Each front caster of a robotic lawn mower has a wheel that turns on this pin. Dimensions are along the pin from the wheel's middle.

- Two ball bearings, 6 mm bore and 6 mm wide, have their middles at ±19 mm.
- Spacers fill the room between the bearings and the fork's arms.
- The arms have 6.05 mm holes. Their inner faces are at ±26 mm, the outer ones at ±29.7 mm.
- The pin goes in from one side and must be held both ways. It comes out again when the owner clears wound-up grass.
- The mower's whole weight, 111 N, can rest on one caster; count knocks at kerbs as four times that.
- Wet grass and fertiliser.
- There are 20,000 casters a year.

Bending decides whether the 6 mm that the bearings allow is enough. Half of 444 N acts at each bearing, about 8.9 mm from the middle of the fork's arm: 222 × 8.9 = 1,980 N·mm. In a 6 mm pin that is 94 MPa, well under the yield of stainless 304, which also stands wet grass.

A pin with a head is a cold-heading job at this number: there is hardly any waste, and the head is the stop on one side. The head is 10 mm across and 2 mm high.

At the other end a groove for an E-clip is rolled in, 5 mm in diameter. It starts 59.65 mm from the head, so the pin has about 0.3 mm of play over the fork and doesn't squeeze the arms. The groove lies outside the arms, where nothing bends it, and the clip comes off with a screwdriver.

The shank is ground to 5.98 mm, so that it slides through both bearings by hand.

CAD program (CadQuery, mm):

```python
"""Axle. z = 0 is the underside of its head, 29.8 mm from the wheel's middle; the shank runs toward +z."""

import cadquery as cq

GROUND_FIT = -0.02
AXLE_D = 6
AXLE_HEAD = 29.8
E_CLIPS = {5: (5, 11, 0.7), 7: (7, 14, 0.9), 8: (8, 16, 1)}  # DIN 6799: groove, outside, thickness


def turned(profile):
    """A profile (r, z), revolved."""
    return cq.Workplane("XZ").polyline(profile).close().revolve(360, (0, 0), (0, 1))


def pin_profile(d, head, end, groove, clip):
    """A headed pin from z = 0, with the groove for an E-clip (its diameter and thickness)."""
    r, (across_head, high), (floor, thick) = d / 2, head, clip
    return [
        (0, -high),
        (across_head / 2 - 0.4, -high),
        (across_head / 2, 0.4 - high),
        (across_head / 2, 0),
        (r, 0),
        (r, groove),
        (floor / 2, groove),
        (floor / 2, groove + thick + 0.05),
        (r, groove + thick + 0.05),
        (r, end - 0.5),
        (r - 0.5, end),
        (0, end),
    ]


def axle_profile():
    return pin_profile(AXLE_D + GROUND_FIT, (10, 2), 2 * AXLE_HEAD + 3, 2 * AXLE_HEAD + 0.05, E_CLIPS[5][::2])


result = turned(axle_profile())
```
